A stabilised camera of under 0.1 kg must hang on rubber, so that drive vibration stays out of the picture. Its base stands upright in front of a wall and carries the first motor, 16 across, on the camera's roll axis. The motor takes three M2 screws from behind, on a 10 circle with one at the top. The leads of the camera and of two further motors come through its hollow centre, 4 across, and its own lead leaves it 6 below; all have their plugs on, 2.8 x 1.2 in section. Four bought rubber grommets hold the base to the wall, 10 either side of the axis and 11 above and below it; each has a 4 mm neck for a plate 2 thick and lips 6 across. The recess allows 23 either side of the axis, 16 above and 30 below. It is damp and dirty. 300 a year.

The grommets fix the thickness at 2, so the base is a flat plate, sintered lying down in nylon powder. PA12 is tough enough at this thickness to let the grommets be pressed into their eyes, and damp does not harm it.

The upper part is 28 wide and ends 15 above the axis, which leaves 1 outside the grommets' lips. Below, the outline swells to a disc of 21.3 radius, cut off flat 26.5 below the axis.

Three M2 holes are countersunk from behind, so that no head touches the wall when the rubber gives. Two round holes of 4 pass the leads, one on the axis for those from the motor's centre and one 6 below for the motor's own. A single slot, 4 wide and 10 long, would let the plugs through more easily than two small holes. But beside it the two lower countersinks would leave only 4.33 - 2.25 - 2 = 0.08 at the back face, which is too thin to sinter, so the screw heads would lose part of their seat there. The round holes leave 5 - 2.25 - 2 = 0.75, and still pass the plugs, which are 3.05 from corner to corner.

The model, in build123d:

```python
"""Gimbal base, lying on its back: the origin is on the roll axis, in the face toward the wall; y points up and z toward the motor."""

from build123d import *

DOOR_W = 28
TORQUER_PCD = 10
TORQUER_LEAD_AT = 6
LEAD_BORE = 4  # of the motor's hollow shaft, and of the two holes for the leads. The plugs, 2.8 x 1.2 and up to 11 long, pass end first
BASE_R, BASE_CENTRE, BASE_FOOT, BASE_TOP, BASE_T = 21.3, -7, -26.5, 15, 2  # heights from the roll axis
DAMPERS = (10, 11)
DAMPER_NECK = 4
DOWN = (Align.CENTER, Align.CENTER, Align.MAX)
SIDES = (-1, 1)
CLEARANCE = {2: 2.4, 2.5: 2.9, 3: 3.4, 4: 4.5}
SUNK_HEAD = {2: 4.5, 3: 6.75}  # ISO 10642


def ring(radius, count, start=0, z=0):
    return [Rot(0, 0, start + 360 * k / count) * Pos(radius, 0, z) for k in range(count)]


CORNERS = [(side, end) for end in SIDES for side in SIDES]
ROLL_MOTOR = Pos(0, 0, BASE_T) * Rot(0, 0, 90)
DAMPER_SPOTS = [(side * DAMPERS[0], end * DAMPERS[1]) for side, end in CORNERS]


def bore(places, d, depth, lead_in=0):
    """Holes that go down from their places."""
    with Locations(*places):
        Cylinder(d / 2, depth, align=DOWN, mode=Mode.SUBTRACT)
        if lead_in:
            Cone(d / 2, d / 2 + lead_in, lead_in, align=DOWN, mode=Mode.SUBTRACT)


def countersink(places, size, depth):
    bore(places, CLEARANCE[size], depth, (SUNK_HEAD[size] - CLEARANCE[size]) / 2)


def torquer_screws(z, flip=False, motor=Pos()):
    return [motor * place * Rot(180 * flip, 0, 0) for place in ring(TORQUER_PCD / 2, 3, 0, z)]


ROLL_SCREWS = torquer_screws(-BASE_T, True, ROLL_MOTOR)

with BuildPart() as base:
    with BuildSketch():
        with Locations((0, BASE_CENTRE)):
            Circle(BASE_R)
        with Locations((0, BASE_FOOT)):
            Rectangle(2 * BASE_R, -BASE_FOOT - 2, align=(Align.CENTER, Align.MIN), mode=Mode.INTERSECT)
        with Locations((0, BASE_TOP)):
            RectangleRounded(DOOR_W, BASE_TOP - BASE_CENTRE, 3, align=(Align.CENTER, Align.MAX))
        # Two holes for the leads, which leave the countersinks a wall of 0.75, and the dampers' eyes
        with Locations((0, 0), (0, -TORQUER_LEAD_AT)):
            Circle(LEAD_BORE / 2, mode=Mode.SUBTRACT)
        with Locations(*DAMPER_SPOTS):
            Circle(DAMPER_NECK / 2, mode=Mode.SUBTRACT)
    extrude(amount=BASE_T)
    countersink(ROLL_SCREWS, 2, BASE_T)

result = base.part
```
